A servo motor's shaft turns at up to 8000 rpm, passes 1.52 N m and carries 235 N across the middle of its output end; 6,000 a year. Rearward from the mounting face, it meets a coupling of 11 mm bore with a 4 mm key from −23 to 0 mm, an optional 12 mm shaft seal from 0.5 to 7.5 mm, a 12 mm bearing from 8.8 to 16.8 mm held by a 1 mm circlip and 0.1 mm shim in front, a rotor core of 13 mm bore from 23.55 to 53.35 mm, a 10 mm bearing from 63 to 71 mm, and an encoder of 6 mm bore from 76 to 84 mm, held by a central M3 screw. The core must be fixed along the shaft and grip without a key.

Bending is greatest near the front bearing: about 5.4 N m at the 11.6 mm relief behind its journal, or 35 MPa. Quenched and tempered 42CrMo4 leaves ample room for the notch there.

I turn the shaft from bar with its largest diameter, a 16 mm collar, between front bearing and core. The collar is the stop for both. From there the steps fall to 13.02, 12.5, 10 and 6 mm, so core, rear bearing and encoder all go on from the rear. The 13.02 mm seat is 0.02 mm tight in the core.

In front, the seal's land is 11.97 mm, so the bearing passes it freely before it meets its 12.005 mm journal. The circlip's groove starts at 7.7 mm, behind the seal. At 8000 rpm the land runs at 5 m/s, which calls for about 55 HRC under a seal; quenched and tempered steel has only about 30, and the lip would wear a groove in it. So on shafts for motors with a seal, I have the land induction-hardened to 55 HRC, at least 0.3 mm deep once finished, then ground without feed to Ra 0.2 to 0.8 µm; the wheel runs out into the circlip's groove. The hardening comes before the journals, the core's seat and both ends are ground, so that their grinding takes out any warp. A shaft without this treatment can't be given a seal later.

The journals are ground, and reliefs 1 mm wide and 0.2 mm deep let the wheel run out at the shoulders. The keyway is 18 mm long and open at the tip, which has an M4 thread.

The model, in OpenSCAD:

```openscad
// Shaft.

$fn = 96;
eps = 0.01;

LEAD_IN = 0.5;  // chamfer on the tip and on the rear ends of rear journal and stub
PITCH = [[2.5, 0.45], [3, 0.5], [4, 0.7]];
DRILL_POINT = 140;
FRONT_BEARING = [12, 28, 8, 17.1];  // 6001: bore, outside, width, inner ring
FRONT_BEARING_AT = 8.8;
SHAFT_SHIM = [12, 18, 0.1];
FRONT_BEARING_END = FRONT_BEARING_AT + FRONT_BEARING[2];
// DIN 471 12 x 1
SHAFT_CLIP_T = 1;
SHAFT_CLIP_GROOVE = 11.5;
SHAFT_CLIP_SLOT = 1.1;
SHAFT_CLIP_AT = FRONT_BEARING_AT - SHAFT_SHIM[2] - SHAFT_CLIP_T;
REAR_BEARING = [10, 26, 8, 15.1];  // 6000
REAR_BEARING_AT = 63;
SHEETS = 51;
SHEET_T = 0.5;
STACK_AT = 25.7;
STACK_L = SHEETS * SHEET_T;
STACK_MID = STACK_AT + STACK_L / 2;
// 11 j6 x 23
SHAFT_D = 11;
SHAFT_L = 23;
KEYWAY_W = 3.97;
KEYWAY_L = 18;
KEYWAY_DEEP = 2.5;
TIP_THREAD = 10;
LAND_D = 11.97;  // for motors with a shaft seal, induction-hardened to 55 HRC, then ground without feed to Ra 0.2 to 0.8
COLLAR_D = 16;
SEAT_D = 13.02;
NECK_D = 12.5;
STUB_D = 5.98;
STUB_AT = 74.5;
STUB_END = 84;
STUB_THREAD = 7;
RELIEF_W = 1;
RELIEF_DEEP = 0.2;
JOURNAL_TIGHT = 0.005;  // k5 under both bearings
MAGNET_L = 12.7;
CORE_HUB_L = 2.2;
HUB_EDGE = 0.1;
CORE_L = 2 * MAGNET_L;
CORE_AT = STACK_MID - MAGNET_L;

SEAT_AT = CORE_AT - CORE_HUB_L;
NECK_AT = CORE_AT + CORE_L + CORE_HUB_L + LEAD_IN;
FRONT_JOURNAL_D = FRONT_BEARING[0] + JOURNAL_TIGHT;
REAR_JOURNAL_D = REAR_BEARING[0] + JOURNAL_TIGHT;

// Diameter, start and end of each step, from the tip to the encoder's stub,
// then the chamfers at its start and end.
SHAFT_STEPS = [
    [SHAFT_D, -SHAFT_L, 0, LEAD_IN, 0],                            // end
    [LAND_D, 0, SHAFT_CLIP_AT, 0.4, 0],                            // land
    [FRONT_JOURNAL_D, FRONT_BEARING_AT, FRONT_BEARING_END, 0, 0],  // front journal
    [COLLAR_D, FRONT_BEARING_END, SEAT_AT, 0.3, HUB_EDGE],         // collar
    [SEAT_D, SEAT_AT, NECK_AT, 0, 0.25],                           // seat
    [NECK_D, NECK_AT, REAR_BEARING_AT, 0, 0.3],                    // neck
    [REAR_JOURNAL_D, REAR_BEARING_AT, STUB_AT, 0, LEAD_IN],        // rear journal
    [STUB_D, STUB_AT, STUB_END, 0, LEAD_IN]                        // stub
];

function relief(d, z) = [round(d * 10) / 10 - 2 * RELIEF_DEEP, z, RELIEF_W];

// Floor diameter, start and width: the circlip's groove, and a relief at each ground shoulder.
SHAFT_GROOVES = [
    [SHAFT_CLIP_GROOVE, SHAFT_CLIP_AT, SHAFT_CLIP_SLOT],
    relief(SHAFT_D, -RELIEF_W),
    relief(FRONT_JOURNAL_D, FRONT_BEARING_END - RELIEF_W),
    relief(SEAT_D, SEAT_AT),
    relief(REAR_JOURNAL_D, REAR_BEARING_AT),
    relief(STUB_D, STUB_AT)
];

function lean(length, degrees) = length * tan(degrees);

function drill_point(d) = lean(d / 2, 90 - DRILL_POINT / 2);

function tap_drill_depth(d, thread) = thread + 2 * lookup(d, PITCH);

// A blind tapped hole down from z = 0.
module tapped(d, thread) {
    core = d - lookup(d, PITCH);
    depth = tap_drill_depth(d, thread);
    rotate_extrude()
        polygon([
            [0, eps], [0, -depth - drill_point(core)], [core / 2, -depth],
            [core / 2, -thread], [d / 2, -thread], [d / 2, eps]
        ]);
}

function shaft_outline() = [
    for (step = SHAFT_STEPS)
        let (r = step[0] / 2, start = step[1], end = step[2], first = step[3], last = step[4])
            each [
                if (first > 0) [r - first, start],
                [r, start + first],
                [r, end - last],
                if (last > 0) [r - last, end]
            ]
];

module shaft_section() {
    difference() {
        polygon(concat([[0, -SHAFT_L]], shaft_outline(), [[0, STUB_END]]));
        for (groove = SHAFT_GROOVES)
            translate([groove[0] / 2, groove[1]])
                square([(COLLAR_D - groove[0]) / 2 + eps, groove[2]]);
    }
}

module keyway() {
    translate([SHAFT_D / 2 - KEYWAY_DEEP, 0, -SHAFT_L])
        rotate([90, 0, 90])
            linear_extrude(KEYWAY_DEEP + eps)
                hull()
                    for (side = [-1, 1])
                        translate([0, side * (KEYWAY_L - KEYWAY_W / 2)])
                            circle(d = KEYWAY_W);
}

difference() {
    rotate_extrude() shaft_section();
    keyway();
    translate([0, 0, -SHAFT_L]) rotate([180, 0, 0]) tapped(4, TIP_THREAD);
    translate([0, 0, STUB_END]) tapped(3, STUB_THREAD);
}
```
